Circuit cards 100 mm high and 1.6 mm thick slide upright into a control box, between two level sheets whose inner faces are 105 mm apart; a guide on each sheet steers the card's edge, and must also pick up a card that comes in lying on a sill 1.5 mm above the lower sheet. The guide is fitted without tools or screws to a 1.5 mm sheet with two holes 150 mm apart, each 10.5 mm across the guide and 6.6 mm along it, with 4.5 mm free beyond the sheet and 225 mm of length. It must insulate, be flame retardant and stand 65 °C; with 14 in each of 400 boxes, 5,600 are used a year.

At 5,600 a year a small mould pays, and flame-retardant PA6 gives insulation and springy snap legs in one piece.

The groove's floor is 2.2 mm thick, so two guides leave 105 − 4.4 = 100.6 mm, or 0.6 mm of play for the card. The groove is 1.90 mm wide at its floor, 1.98 at its top and 2.5 deep. A 1.6 mm board may be 10% over, 1.76 mm: it would bind in a groove 1.74 mm wide at its floor, and here has 0.14 mm to spare. At both ends it flares to 3.4 mm at its floor, which drops 1.2 mm, to 1.0 mm above the sheet. That is below the sill, so the ramp lifts a low card. With two equal ends the guide fits either way round.

Each 1 mm leg hangs from a bridge at the rail's top, which gives it 5.4 mm to bend. Passing the hole deflects it 0.45 mm: 1.5 x 1 x 0.45 / 5.4² = 2.3% strain. The legs are 5 mm long in 6.6 mm holes, which leaves room for swelling.

The space above the barbs is open, so a two-plate mould needs no slides. Rail and groove have 1° of draft, but under the bridges the rail's is turned round: the steel there draws downwards, and a rail with the same lean as elsewhere would be 0.06 mm a side wider at its foot than under the bridge, and hold the steel. So the rail's sides there lean the other way, from 5.2 mm apart under the bridge to 5.1 at the foot.

The part in FreeCAD (millimetres):

```python
"""Card guide. Grooved rail with a flared, ramped mouth at each end and two pairs of snap legs"""

import math

import FreeCAD as App
import Part
from FreeCAD import Vector

T = 1.5
GUIDE_L, GUIDE_W, GUIDE_H, GUIDE_FLOOR, GROOVE, MOUTH, MOUTH_L, RAMP = 200, 5.4, 4.7, 2.2, 2.06, 3.6, 8, 1.2
CLIP_PITCH, CLIP_W, CLIP_SPAN, CLIP_T, BARB, BARB_L, CLIP_PLAY = 150, 5, 10.4, 1, 0.5, 2, 0.2
CATCH, DRAFT, SHUT_OFF = -T - CLIP_PLAY, 1, 3
WAIST = 5.2  # the rail's width just under a bridge

x, y = CLIP_SPAN / 2, GUIDE_L / 2


def trapezoid(width, height, taper, z, at):
    """Upright wire across the rail at y = at, standing on z and narrowing upwards by taper degrees a side.
    width is that of the longer side, which is the top one if taper is negative"""
    lean = height * math.tan(math.radians(taper))
    low = width / 2 + min(lean, 0)
    high = low - lean
    return Part.makePolygon([
        Vector(-low, at, z),
        Vector(low, at, z),
        Vector(high, at, z + height),
        Vector(-high, at, z + height),
        Vector(-low, at, z),
    ])


def bar(width, height, taper, z, reach):
    """Trapezoid extruded along y, reach each way"""
    return Part.Face(trapezoid(width, height, taper, z, -reach)).extrude(Vector(0, 2 * reach, 0))


def drafted_block(width, length, height, taper, z):
    """Block centred on the z axis with all four sides drafted"""
    across = bar(width, height, taper, z, length)
    along = bar(length, height, taper, z, width).rotated(Vector(0, 0, 0), Vector(0, 0, 1), 90)
    return across.common(along)


# legs and bridges
clip = drafted_block(CLIP_SPAN, CLIP_W, GUIDE_H - CATCH, SHUT_OFF, CATCH)
gap = bar(CLIP_SPAN - 2 * CLIP_T, GUIDE_H - CLIP_T - CATCH, SHUT_OFF, CATCH, y)
gap = gap.makeFillet(CLIP_T / 2, [e for e in gap.Edges if e.Length > CLIP_SPAN and e.CenterOfMass.z > 0])
# mould steel under a bridge: it draws downwards, so the rail between its sides narrows to the foot
core = clip.common(gap).cut(bar(WAIST, GUIDE_H - CLIP_T, -DRAFT, 0, y))
clip = clip.cut(gap)

# barbs
barb = Part.Face(Part.makePolygon([
    Vector(x - CLIP_T, -CLIP_W / 2, CATCH),
    Vector(x - CLIP_T, -CLIP_W / 2, CATCH - BARB_L),
    Vector(x - BARB, -CLIP_W / 2, CATCH - BARB_L),
    Vector(x + BARB, -CLIP_W / 2, CATCH - BARB),
    Vector(x + BARB, -CLIP_W / 2, CATCH),
    Vector(x - CLIP_T, -CLIP_W / 2, CATCH),
])).extrude(Vector(0, CLIP_W, 0))
clip = clip.multiFuse([barb, barb.mirror(Vector(0, 0, 0), Vector(1, 0, 0))])

guide = drafted_block(GUIDE_W, GUIDE_L, GUIDE_H, DRAFT, 0)
for s in (-1, 1):
    guide = guide.cut(core.translated(Vector(0, s * CLIP_PITCH / 2, 0)))
guide = guide.multiFuse([clip.translated(Vector(0, s * CLIP_PITCH / 2, 0)) for s in (-1, 1)]).removeSplitter()

# groove, 1.9 wide at its floor: a 1.6 mm board may be 1.76
guide = guide.cut(bar(GROOVE, GUIDE_H, -DRAFT, GUIDE_FLOOR, y))

for s in (-1, 1):
    # mouths
    mouth = Part.makeLoft([
        trapezoid(width, GUIDE_H, -DRAFT, GUIDE_FLOOR - drop, s * at)
        for at, width, drop in ((y - MOUTH_L, GROOVE, 0), (y, MOUTH, RAMP))
    ], True)
    guide = guide.cut(mouth)

for s in (-1, 1):
    # the walls fall with the floor
    fall = Part.Face(Part.makePolygon([
        Vector(-GUIDE_W, s * (y - MOUTH_L), GUIDE_H),
        Vector(-GUIDE_W, s * y, GUIDE_H - RAMP),
        Vector(-GUIDE_W, s * y, GUIDE_H),
        Vector(-GUIDE_W, s * (y - MOUTH_L), GUIDE_H),
    ])).extrude(Vector(2 * GUIDE_W, 0, 0))
    guide = guide.cut(fall)

result = guide.removeSplitter()
Part.show(result)
```
